- Clamps the inner rings of a ball screw's two thrust bearings, and is the stop that a coupling hub seats on.
- Datum: the rear face of the inner ring, 10 mm bore and 16.4 mm outside.
- The shaft is threaded M10 x 1 to 15 mm behind the datum, then 8 mm plain. The hub seats 16 mm behind.
- A fixed ring with a 24 mm bore surrounds the first 8 mm.
- Pull on the rod reaches this piece: 1,800 N, peak 2,800 N.
- 3,000 rpm, reversing; it must not work loose, yet must come off for a bearing change.
- The shaft is held from its end by a key, so the tool has to pass round that. Tightened to 6 N m.
- 300 a year.

A nut that is not square to its thread would bend the screw, so the thread and the bearing face are cut in one chucking. It is turned from C45, and the hexagon is milled.

The first 9 mm are a 15 mm nose. It presses on the inner ring alone and reaches through the fixed ring. The hexagon, 17 mm across flats, starts 1 mm behind that ring, where a tube socket gets at it round the key.

The nut is 16 mm long and the thread ends at 15, so the hub seats on the nut and not on the shaft's step.

Tightening to 6 N m gives 6 / (0.2 × 0.010) = 3 kN, a little over the peak pull, and about 40 MPa on the nose. A brass-tipped M3 set screw through the hexagon, 12.5 mm from the bearing face, locks the nut and can be backed out for service. A bare steel tip would bruise the shaft's thread, and the nut would jam on its way off.

The model, in build123d:

```python
"""Locknut."""

import math
from build123d import *

LEAD_IN = 0.5
EDGE = 0.3
SHOULDER_D = 15
JOURNAL_D = 10
LOCKNUT_D, LOCKNUT_L, LOCKNUT_NOSE_L, LOCKNUT_AF, LOCKNUT_SET_D = 20, 16, 9, 17, 3
LOCKNUT_SET_AT = (LOCKNUT_NOSE_L + LOCKNUT_L) / 2


def chamfered(contour):
    """A contour's corners as (x, diameter), with its chamfers drawn out."""
    out = []
    for k, (x, d, *size) in enumerate(contour):
        if not size:
            out.append((x, d))
            continue
        for other in (contour[k - 1], contour[(k + 1) % len(contour)]):
            dx, dr = other[0] - x, (other[1] - d) / 2
            step = size[0] / math.hypot(dx, dr)
            out.append((x + dx * step, d + 2 * dr * step))
    return out


def half_section(outside, inside=None):
    """The face that is revolved about X; both contours run toward +X."""
    inside = inside or [(outside[0][0], 0), (outside[-1][0], 0)]
    corners = [(x, d / 2) for x, d in chamfered(outside + inside[::-1])]
    return Face(Wire.make_polygon(corners[::-1]))


def across(x, way=1):
    """The plane across the axis at x, with (u, v) = (y, z); way -1 looks toward -X, with (u, v) = (y, -z)."""
    return Plane((x, 0, 0), x_dir=(0, 1, 0), z_dir=(way, 0, 0))


LOCKNUT_OUTSIDE = [(0, SHOULDER_D, EDGE), (LOCKNUT_NOSE_L, SHOULDER_D), (LOCKNUT_NOSE_L, LOCKNUT_D, LEAD_IN), (LOCKNUT_L, LOCKNUT_D, LEAD_IN)]
LOCKNUT_INSIDE = [(0, JOURNAL_D, EDGE), (LOCKNUT_L, JOURNAL_D, EDGE)]

with BuildPart() as nut:
    revolve(half_section(LOCKNUT_OUTSIDE, LOCKNUT_INSIDE), Axis.X)
    with BuildSketch(across(0)):
        RegularPolygon(LOCKNUT_AF / 2, 6, major_radius=False)
    extrude(amount=LOCKNUT_L, mode=Mode.INTERSECT)
    with BuildSketch(Plane.XY):
        with Locations((LOCKNUT_SET_AT, 0)):
            Circle(LOCKNUT_SET_D / 2)
    extrude(amount=LOCKNUT_D, mode=Mode.SUBTRACT)

result = nut.part
```
